Two outer corners of a sheet-metal battery box stand on swivel casters that sit up within the box's height. The piece wanted, 600 a year, closes the box above one caster and carries it. The caster has an M10 stem, stands 58 mm high under its plate, and its 40 mm wheel sweeps a radius of 36 mm. From the caster's axis, the inner faces of the box's two outer walls are 28 mm away, and the battery's end is 47.5 mm away on the opposite side. The box floor's upper face lies 23 mm above the ground. At the corner the floor is cut away up to 39.5 mm from the axis, and the outer walls up to 58 mm above the ground. One caster may carry 270 N, on dusty and wet factory floors.

The caster needs a roof to hang from and two walls to keep its dirt and water out of the box; the other two sides stay open at the corner. One blank of 3 mm S235, folded twice, makes all three faces, and it welds into the box without trouble.

The inner faces of the two flanges stand 39.5 mm from the axis. The wheel sweeps 36 mm, so over 3 mm stays free at both flanges, and the flange's outer face is still 5 mm from the battery. The flanges drop 35 mm from the roof's underside and end on the box floor. Folding alone would not keep water out at the corner between them: a slit of 0.6 mm runs down it, and at its top the bend relief leaves a hole 6 mm square into the box. Both are therefore welded shut after folding, before the piece goes into the box, while both sides can be reached: the slit over its whole height from the battery's side, and the hole against a copper backing held on the wheel's side. The bead ends flush with the flanges' lower edges, so that they still stand on the floor.

The roof reaches to the box's outer walls, where its edges are welded, so the 270 N goes into four edges and not into one bend. The stem's hole is 11 mm. Hole and flanges are alike about the diagonal, so the same piece, turned, fits the left corner and the right one.

The part in FreeCAD (millimetres):

```python
"""Caster arch. The roof's underside lies on z = 0, 58 above the ground.
The flanges' inner faces stand at x = 0 and y = 0, the caster's axis at x = y = 39.5."""

import FreeCAD as App
import Part
from FreeCAD import Vector

SHEET = 3
BOX_BOTTOM = 20
BOX_FLOOR = BOX_BOTTOM + SHEET
SEAM = 0.4
ARCH_SIZE, CASTER_HEIGHT, CASTER_ROOM = 70.5, 58, 39.5
CLEARANCE = {3: 3.4, 4: 4.5, 5: 5.5, 6: 6.6, 8: 9, 10: 11, 12: 13.5}


def polygon(points):
    return Part.Face(Part.makePolygon(points + points[:1]))


def bend(edge, x_dir, span, angle, sheet):
    """Gives a bend of inner radius one sheet, down from the roof.
    The edge's point lies on the outer face, x_dir runs along the bend."""
    a, b = span
    corners = [edge + x_dir * x - Vector(0, 0, z) for x, z in ((a, 0), (b, 0), (b, sheet), (a, sheet))]
    return polygon(corners).revolve(edge - Vector(0, 0, 2 * sheet), x_dir, angle)


# The slit between the flanges and the bend relief above it are welded shut after folding; they are drawn as they leave the brake
reach, drop, start = ARCH_SIZE - SHEET, CASTER_HEIGHT - BOX_FLOOR, 2 * SHEET
outline = [(start, SHEET), (reach, SHEET), (reach, reach), (SHEET, reach), (SHEET, start), (start, start)]
roof = polygon([Vector(x, y, 0) for x, y in outline]).extrude(Vector(0, 0, SHEET))
roof = roof.cut(Part.makeCylinder(CLEARANCE[10] / 2, 3 * SHEET, Vector(CASTER_ROOM, CASTER_ROOM, -SHEET)))

bends = [
    bend(Vector(0, SHEET, SHEET), Vector(1, 0, 0), (start, reach), 90, SHEET),
    bend(Vector(SHEET, 0, SHEET), Vector(0, -1, 0), (-reach, -start), 90, SHEET),
]

wall = [(SEAM, -SHEET), (SEAM, -drop), (reach - SHEET, -drop), (reach, SHEET - drop), (reach, -SHEET)]
flanges = [
    polygon([Vector(x, 0, z) for x, z in wall]).extrude(Vector(0, -SHEET, 0)),
    polygon([Vector(0, y, z) for y, z in wall]).extrude(Vector(-SHEET, 0, 0)),
]

result = roof.multiFuse(bends + flanges).removeSplitter()
Part.show(result)
```
